- Centre of a toy car's road wheel, seen from outside; it should look like an open sports wheel.
- Four per car, 800,000 a year, all alike.
- Datum: the wheel's outer face; depths run inward.
- Tyre: rigid plastic, 36 mm across and 11.5 mm wide. Its opening measures 27.84 mm at the outer face and 27.96 mm at 2.6 mm depth, where it ends. The tyre goes on from outside.
- Axle: 2.5 mm steel, knurled, turning with the wheel. Its end lies 3 mm deep on the rear wheels and 4.4 mm deep on the front ones.
- The nearest bearing face on the car is 13.25 mm deep. The tyre must never rub there.
- Load: 3 N a wheel, plus knocks from play indoors.

With 800,000 a year and a face full of spokes, this is a moulded ABS piece from a plain two-plate mould.

A long hub does the mechanical work. It runs to 13 mm depth, 1.5 mm past the tyre's back, so the hub meets the bearing face and the tyre stays clear. The bore is 2.46 mm for a press fit on the 2.5 mm axle. It grips 8 mm of the front axles and 9.4 mm of the rear one, and a cone at its mouth leads the axle in. It stops 2.2 mm behind the face, so no steel shows.

The band is 27.7 mm across in front and 27.84 mm at the back. That follows the tyre's taper and leaves about 0.07 mm all round for cement.

A 1.1 mm web closes the wheel behind five groups of forked spokes, each bar 0.95 mm wide at its foot. The bars stand up to 1.9 mm off the web, and with plumb flanks they would scuff or stick in the mould. So their flanks have 1° of draft a side, narrowing toward the face; the tallest bars are about 0.88 mm wide on top.

The model, in CadQuery:

```python
"""Rim."""

import math
import cadquery as cq

DRAFT = 1
PIN_SEAT_D = 2.46


def polar(radius, degrees):
    return radius * math.cos(math.radians(degrees)), radius * math.sin(math.radians(degrees))


RIM_D = 28
RIM_W = 3.5
HUB_L = 13
SIDES = (1, -1)


def stripe(path, w, level):
    """The outline of a line of width w along a path."""
    (x0, y0), (x1, y1) = path
    plane = cq.Plane(
        origin=((x0 + x1) / 2, (y0 + y1) / 2, level),
        xDir=(x1 - x0, y1 - y0, 0),
        normal=(0, 0, 1),
    )
    return cq.Workplane(plane).rect(math.hypot(x1 - x0, y1 - y0), w)


r = RIM_D / 2 - 0.07
rim = (
    cq.Workplane("XZ")
    .polyline([
        (0, -0.5), (2.2, -0.5), (3, -1), (3.1, -2.4), (r - 1.3, -2.4), (r - 1.2, 0),
        (r - 0.08, 0), (r - 0.01, -RIM_W), (2.9, -RIM_W), (2.75, -HUB_L), (0, -HUB_L),
    ])
    .close()
    .revolve(360, (0, 0, 0), (0, 1, 0))
)

# forked spokes, drafted toward the face
for s in SIDES:
    for path, top in (
        ([(2, s * 0.7), (r - 0.9, s * 1.5)], -0.5),
        ([polar(2.6, s * 30), polar(r - 0.8, s * 26)], -0.9),
    ):
        spoke = stripe(path, 0.95, -2.6).extrude(top + 2.6, taper=DRAFT)
        for k in range(5):
            rim = rim.union(spoke.rotate((0, 0, 0), (0, 0, 1), 72 * k))

# wheel nuts
rim = rim.cut(
    cq.Workplane("XY", origin=(0, 0, -0.8)).polarArray(1.5, 36, 360, 5).circle(0.8 / 2).extrude(0.4)
)

pin_seat = cq.Workplane("XY", origin=(0, 0, -HUB_L)).circle(PIN_SEAT_D / 2).extrude(HUB_L - 2.2)
mouth_r = (PIN_SEAT_D + 0.8) / 2
mouth = cq.Solid.makeCone(
    mouth_r, mouth_r - 0.6 * math.tan(math.radians(34)), 0.6, cq.Vector(0, 0, -HUB_L), cq.Vector(0, 0, 1)
)
rim = rim.cut(pin_seat).cut(cq.Workplane(obj=mouth))

result = rim
```
